A servo motor turns a robot's forearm roll through one spur pair, and this is the driving gear. All distances run from the motor's mounting face, along its shaft.
- Motor shaft: Ø22 k5, ending at 56 mm, with a 6 mm key and an M8 thread in its end.
- Mating gear: module 2, 58 teeth, 98 mm centre distance, its teeth between 71 and 86 mm.
- Another gear, Ø104, turns on the mate's axis nearer the motor; stay clear of it.
- Torque 24 N m at peak, both directions, at about 3,000 rpm in oil.
- It must go on and come off by hand, without pressing on the motor's bearings.
- An M8 screw with a washer Ø23 × 4 is available to hold it.
- Flanks can't be ground after hardening.
- 300 a year.

The centre distance fixes 40 teeth: 2 × (40 + 58) / 2 = 98 mm. At peak the teeth carry 24 N m / 0.04 m = 600 N over the mate's 15 mm of face, which is light. I use 16MnCr5, turned, finish-hobbed and case-hardened for wear. The flanks stay as hobbed, so each tooth is thinned by 0.06 mm to keep backlash after hardening. Only the bore is ground.

The teeth, from 70 to 88 mm, lie beyond the end of the shaft, so a Ø40 hub reaches back to 8 mm and takes its grip there. It stands 26 mm clear of the Ø104 gear.

The bore is 22.016 mm, about 0.01 over the shaft, so it slides on by hand. A 3 mm ledge with a 16 mm hole stops on the shaft's end. The washer and screw clamp that ledge from inside a Ø25 pocket, which runs out through the toothed end for the key to reach.

If the ground bore ran square into the ledge, the wheel would have no run-out, and a tight last stretch could keep the shaft's end off the ledge. So a relief groove of Ø22.6, turned before hardening, runs from 53 to 56 mm. It lies 0.3 mm deeper than the bore, and leaves 45 mm of ground bore on the shaft.

CAD program (CadQuery, mm):

```python
"""Pinion 4."""

import math
import cadquery as cq


def polar(radius, angle):
    return radius * math.cos(math.radians(angle)), radius * math.sin(math.radians(angle))


PUSH_FIT = 0.01  # play of a keyed gear that goes on by hand, so that no bearing takes a press's force; its end screw clamps it
JOURNAL = 0.006
BACKLASH = 0.03  # a tooth is thinned by this share of its module
KEYS = {6: (6, 3.5)}  # DIN 6885 by width: height, depth in the shaft
GEAR_WASHER = (8.4, 23, 4)
shaft_d, shaft_l, key = 22, 56, 6
LEDGE_BORE, LEDGE_T = 16, 3  # by the motor's shaft, to whose end a screw and washer clamp a pinion's ledge
RELIEF = (22.6, 3)  # diameter and width of the groove before the ledge, turned before hardening, where the bore's grinding wheel runs out

module, teeth, start, face, hub_d = 2, 40, 8, (70, 88), 40
end = face[1]
bore = shaft_d + JOURNAL + PUSH_FIT
edge = 0.5


def half_tooth(module, teeth, radius):
    """Half the angle of an involute tooth at a radius, in degrees."""
    pitch, pressure = module * teeth / 2, math.radians(20)
    angle = math.acos(min(1, pitch * math.cos(pressure) / radius))
    return math.degrees(module * (math.pi / 2 - BACKLASH) / (2 * pitch) + math.tan(pressure) - pressure - math.tan(angle) + angle)


def toothed(sketch, teeth, flank):
    """A wheel's outline, a tooth on +x, from four (radius, half angle) up one flank."""
    for k in range(teeth):
        middle = k * 360 / teeth
        up, down = ([polar(r, middle + way * a) for r, a in flank] for way in (-1, 1))
        sketch = sketch.lineTo(*up[0]) if k else sketch.moveTo(*up[0])
        sketch = (
            sketch.lineTo(*up[1])
            .threePointArc(up[2], up[3])
            .lineTo(*down[3])
            .threePointArc(down[2], down[1])
            .lineTo(*down[0])
        )
    return sketch.close()


pitch = module * teeth / 2
root, tip = pitch - 1.25 * module, pitch + module

# (radius, height) up the outside, then down the bore
hub_r, bore_r, relief_r = hub_d / 2, bore / 2, RELIEF[0] / 2
ledge_r, ledge_end = LEDGE_BORE / 2, shaft_l + LEDGE_T
pocket_r = (GEAR_WASHER[1] + 2) / 2
outside = [
    (hub_r - edge, start),
    (hub_r, start + edge),
    (hub_r, face[0]),
    (tip - edge, face[0]),
    (tip, face[0] + edge),
    (tip, end - edge),
    (tip - edge, end),
]
inside = [
    (pocket_r + edge, end),
    (pocket_r, end - edge),
    (pocket_r, ledge_end),
    (ledge_r + edge, ledge_end),
    (ledge_r, ledge_end - edge),
    (ledge_r, shaft_l + edge),
    (ledge_r + edge, shaft_l),
    (relief_r, shaft_l),
    (relief_r, shaft_l - RELIEF[1]),
    (bore_r, shaft_l - RELIEF[1]),
    (bore_r, start + edge),
    (bore_r + edge, start),
]
wheel = cq.Workplane("XZ").polyline(outside + inside).close().revolve(360, (0, 0), (0, 1))

# spur teeth
low = max(pitch * math.cos(math.radians(20)), root + 0.3 * module)
flank = [(r, half_tooth(module, teeth, r)) for r in (low, (low + tip) / 2, tip + 0.5)]
foot = (root, flank[0][1] + math.degrees(0.12 * module / root))
blank = cq.Workplane("XY", origin=(0, 0, face[0])).circle(tip + 2)
gaps = toothed(blank, teeth, [foot, *flank]).extrude(face[1] - face[0])
wheel = wheel.cut(gaps)

# keyway
height, depth = KEYS[key]
top = bore / 2 + height - depth + 0.3
keyway = cq.Workplane("XY", origin=(0, 0, start)).box(top, key, end - start, centered=(False, True, False))

result = wheel.cut(keyway)
```
